To keep a carriage straight, a pair of guide rollers must run in a groove in the underside of a beam, held from the carriage's 15 mm steel side plate. The groove's middle lies 24 mm out from the plate's face, and 23.8 mm are free between its lined walls. Both rollers are 22 mm across and 10 mm wide, on a 12 mm high collar with a 20 mm neck, and run from 1 to 11 mm inside the groove. One has a plain M10 stud 18 mm long. The other is eccentric, is set from below and locked by a 5 mm thin nut. Each bears on its own wall, with up to about 350 N. A cover stands 38 mm from the plate's face. Four blocks per machine, 320 a year.

I saw the block from 6061 bar, 50 x 36 x 20 mm, and drill and tap it. Its top lies 11 mm below the beam, which puts the rollers 1 mm into the groove.

The roller holes are 26 mm apart, so the 22 mm rollers pass each other with 4 mm. They sit 0.85 mm to either side of the groove's middle, so that each roller meets its own wall. The fixed stud screws into the block; the eccentric one turns in a 10.2 mm through hole. The 36 mm depth gives the necks and the nut a full seat, and stays 2 mm inside the cover.

Two M6 threads in the back, 34 mm apart, take the screws through the plate. An outward push of 350 N acts 37 mm above the block's lower edge and the screws 10 mm, so the pair carries about 1.3 kN. Their drilled holes end about 2 mm before the fixed roller's hole.

CAD program (build123d, mm):

```python
"""Guide block."""

import math
from functools import cache
from build123d import *

PITCH = {3: 0.5, 4: 0.7, 5: 0.8, 6: 1, 8: 1.25, 10: 1.5, 12: 1.75}
GUIDE_D = 22
GROOVE_W = 28
GLUE_LINE = 0.1
GUIDE_PLAY = 0.05
ECCENTRIC_HOLE = 10.2
TRACK_T = 2
GROOVE_Y = 220
SIDE_IN = 181
SIDE_T = 15
GUIDE_BLOCK, GUIDE_PAIR = (50, 36, 20), 26
WAYS = {"+x": (1, 0, 0), "-x": (-1, 0, 0), "+y": (0, 1, 0), "-y": (0, -1, 0), "+z": (0, 0, 1), "-z": (0, 0, -1)}
CUT = Mode.SUBTRACT


def both(size, middle=0):
    return (middle - size, middle + size)


def grid(first, second):
    return [(a, b) for a in first for b in second]


def spots(way, level, points):
    """Places on the plane at that level, given by the two other coordinates; their z points out along way."""
    k = "xyz".index(way[1])
    return [Location(Plane((*p[:k], level, *p[k:]), (0, 1, 0) if k == 0 else (1, 0, 0), WAYS[way])) for p in points]


def deeper(places, depth):
    return [at * Pos(0, 0, -depth) for at in places]


def rounded_path(points, closed):
    """Lines through the points; a point (a, b, radius) is rounded."""
    flat, ends = [Vector(p[0], p[1]) for p in points], []
    for k, p in enumerate(points):
        here = flat[k]
        if len(p) < 3 or not p[2]:
            ends.append((here, None, here))
            continue
        back, on = (flat[k - 1] - here).normalized(), (flat[(k + 1) % len(flat)] - here).normalized()
        half = math.radians(back.get_angle(on)) / 2
        reach = p[2] / math.tan(half)
        ends.append((here + back * reach, here + (back + on).normalized() * (p[2] / math.sin(half) - p[2]), here + on * reach))
    edges = []
    for k, (start, middle, end) in enumerate(ends):
        if middle is not None:
            edges.append(Edge.make_three_point_arc(start, middle, end))
        following = ends[(k + 1) % len(ends)][0]
        if (closed or k < len(ends) - 1) and (following - end).length > 1e-6:
            edges.append(Edge.make_line(end, following))
    return Wire(edges)


def outline(points, *voids):
    face = Face(rounded_path(points, True), [v if isinstance(v, Wire) else rounded_path(v, True) for v in voids])
    return face if face.normal_at().Z > 0 else -face


def frame_of(first, second, radius=0):
    """The corners of a rectangle."""
    return [(first[0], second[0], radius), (first[1], second[0], radius), (first[1], second[1], radius), (first[0], second[1], radius)]


def prism(axis, span, section, mode=Mode.ADD, taper=0):
    """Extrudes a section, given in the two other coordinates, from one end of span to the other."""
    face = section if isinstance(section, Face) else outline(section)
    plane = {"x": Plane.YZ.offset(span[0]), "y": Plane.XZ.offset(-span[0]), "z": Plane.XY.offset(span[0])}[axis]
    way, face = Vector(WAYS["+" + axis]) * math.copysign(1, span[1] - span[0]), plane * face
    return extrude(face if face.normal_at().dot(way) > 0 else -face, abs(span[1] - span[0]), taper=taper, mode=mode)


def block(x, y, z, radius=0, mode=Mode.ADD):
    return prism("z", z, frame_of(x, y, radius), mode)


def holes(places, diameter, depth, above=0):
    """Holes into the face; above clears what stands proud of it."""
    with Locations(*deeper(places, -above)):
        Cylinder(diameter / 2, depth + above, align=(Align.CENTER, Align.CENTER, Align.MAX), mode=CUT)


def tapped(places, thread, depth, above=0):
    """Blind threads, drilled three pitches deeper."""
    holes(places, thread, depth, above)
    holes(places, round(thread - PITCH[thread] + 0.001, 1), depth + 3 * PITCH[thread])


LINER_OFFSET = (GROOVE_W - TRACK_T) / 2 - GLUE_LINE
GUIDE_SHIFT = LINER_OFFSET - TRACK_T / 2 - GUIDE_D / 2 - GUIDE_PLAY
SIDE_OUT = SIDE_IN + SIDE_T
GUIDE_ROLLER, GUIDE_ECCENTRIC = (spots("+z", 0, [(side * GUIDE_PAIR / 2, SIDE_OUT - GROOVE_Y - side * GUIDE_SHIFT)]) for side in both(1))
GUIDE_BLOCK_SCREWS = spots("+y", SIDE_T, grid(both(17), [-GUIDE_BLOCK[2] / 2]))


@cache
def make_guide_block():
    with BuildPart() as part:
        block(both(GUIDE_BLOCK[0] / 2), (-GUIDE_BLOCK[1], 0), (-GUIDE_BLOCK[2], 0))
        holes(GUIDE_ROLLER, 10, GUIDE_BLOCK[2])
        holes(GUIDE_ECCENTRIC, ECCENTRIC_HOLE, GUIDE_BLOCK[2])
        tapped(deeper(GUIDE_BLOCK_SCREWS, SIDE_T), 6, 13)
    return part.part


result = make_guide_block()
```
